Guides the piston rod in an air cylinder's nose.
- Datum: the outer face of the bush, z = 0, with z toward the piston.
- Housing: 32 mm bore down to z = 3.5, then a 25 mm bore to z = 23. A rod seal stands 0.3 mm in front of z = 0 and holds the bush in.
- Rod: polished steel, 19.95 mm, up to 1 m/s.
- Side load: 450 N with the rod fully out.
- Air must pass the bush to reach the seal's lips.
- Unlubricated air, one greasing at assembly, -10 to +70 °C.
- 20,000 a year.

I use the whole 23 mm of housing. With its lead-ins taken off, about 21 mm carries, so 450 N gives 450 / (20.1 x 21) = 1.1 MPa. Acetal bears that pressure easily, but speed counts too: at 1 m/s it makes 1.1 x 1 = 1.1 MPa m/s, about ten times the 0.1 that plain acetal takes in steady dry running. The load is full only at the end of the stroke, where the rod stops, and grease helps, but I can't show that one greasing is enough for fast cycling without pauses. Before release the bush must be run that way at full side load and +70 °C, and its heat and wear measured. If it fails, the rod needs a steel-backed bush lined with PTFE, which bears 1.1 MPa m/s. The stock size is 20 mm inside, 23 mm outside and 20 mm long, without grooves, so the housing must then be bored 23 mm instead of 25, with a groove along that bore to bring air to the seal.

The seat is 25.1 mm for a press fit in 25. Pressing closes the bore by about 0.1 mm, so I finish it at 20.2 and the rod keeps about 0.15 mm of play. A moulded bore has draft, so bore and seat are moulded with 0.2 mm of stock and turned in one chucking, true to each other.

Three lengthwise grooves, 2 mm wide, store grease and carry air to the seal. The 31.6 mm flange sets the depth. A flat on it, 1 mm deep, keeps the gate's stub off the housing.

CAD program (build123d, mm):

```python
"""Rod bush."""

from math import radians, tan
from build123d import *

ROD_SEAL_D = 32
BUSH_SEAT_D, BUSH_L = 25, 23
BUSH_FLANGE_D, BUSH_FLANGE_H = ROD_SEAL_D - 0.4, 3.5
MOULD_DRAFT, MOULD_R = 0.6, 0.5
BUSH_BORE, BUSH_D = 20.2, BUSH_SEAT_D + 0.1  # pressing it into the nose closes its bore by 0.1
BUSH_STOCK, BUSH_LEAD = 0.2, 0.5
GATE_FLAT = 1  # on the bush's flange, so that the gate's vestige stays clear of the seal's seat
GREASE_GROOVES, GREASE_GROOVE_W, GREASE_GROOVE_DEPTH = 3, 2, 0.8
GREASE_POCKET = 1.5


def rise(length, angle):
    """What a face that leans by this angle gains over this length."""
    return length * tan(radians(angle))


def half_section(*points, rounded=(), radius=0):
    """A closed outline of (radius, z), to be revolved about Z, with some of its corners rounded."""
    with BuildSketch(Plane.XZ) as sketch:
        Polygon(*points, align=None)
        for corner in rounded:
            fillet(sketch.vertices().sort_by_distance((*corner, 0))[0], radius)
    return sketch.sketch


def bush_moulding():
    """Its flange, at z = 0, is shut in behind the rod seal. The grooves hold grease and pass the pressure to the seal."""
    lean, bore = rise(BUSH_L, MOULD_DRAFT), BUSH_BORE / 2 - BUSH_STOCK
    foot = (BUSH_D / 2 + BUSH_STOCK + lean, BUSH_FLANGE_H)
    with BuildPart() as bush:
        revolve(half_section((bore + GREASE_POCKET, 0), (BUSH_FLANGE_D / 2, 0), (BUSH_FLANGE_D / 2 - rise(BUSH_FLANGE_H, MOULD_DRAFT), BUSH_FLANGE_H),
                             foot, (BUSH_D / 2 + BUSH_STOCK, BUSH_L), (bore - lean, BUSH_L), (bore, GREASE_POCKET), rounded=[foot], radius=MOULD_R), Axis.Z)
        with BuildSketch():
            with PolarLocations(BUSH_BORE / 2 - GREASE_GROOVE_DEPTH, GREASE_GROOVES):
                SlotOverall(4 * GREASE_GROOVE_DEPTH, GREASE_GROOVE_W)
        extrude(amount=BUSH_L, taper=MOULD_DRAFT, mode=Mode.SUBTRACT)
        # Flat for the gate
        with BuildSketch():
            with Locations((BUSH_FLANGE_D / 2, 0)):
                Rectangle(2 * GATE_FLAT, BUSH_FLANGE_D)
        extrude(amount=BUSH_FLANGE_H, taper=-MOULD_DRAFT, mode=Mode.SUBTRACT)
    return bush.part


with BuildPart() as bush:
    add(bush_moulding())
    # Bore and seat, turned true to each other, each with a lead-in
    revolve(half_section((0, 0), (BUSH_BORE / 2, 0), (BUSH_BORE / 2, BUSH_L - BUSH_LEAD), (BUSH_BORE / 2 + BUSH_LEAD, BUSH_L), (0, BUSH_L)), Axis.Z, mode=Mode.SUBTRACT)
    revolve(half_section((BUSH_D / 2, BUSH_FLANGE_H), (BUSH_FLANGE_D / 2, BUSH_FLANGE_H), (BUSH_FLANGE_D / 2, BUSH_L), (BUSH_D / 2 - BUSH_LEAD, BUSH_L),
                         (BUSH_D / 2, BUSH_L - BUSH_LEAD)), Axis.Z, mode=Mode.SUBTRACT)

result = bush.part
```
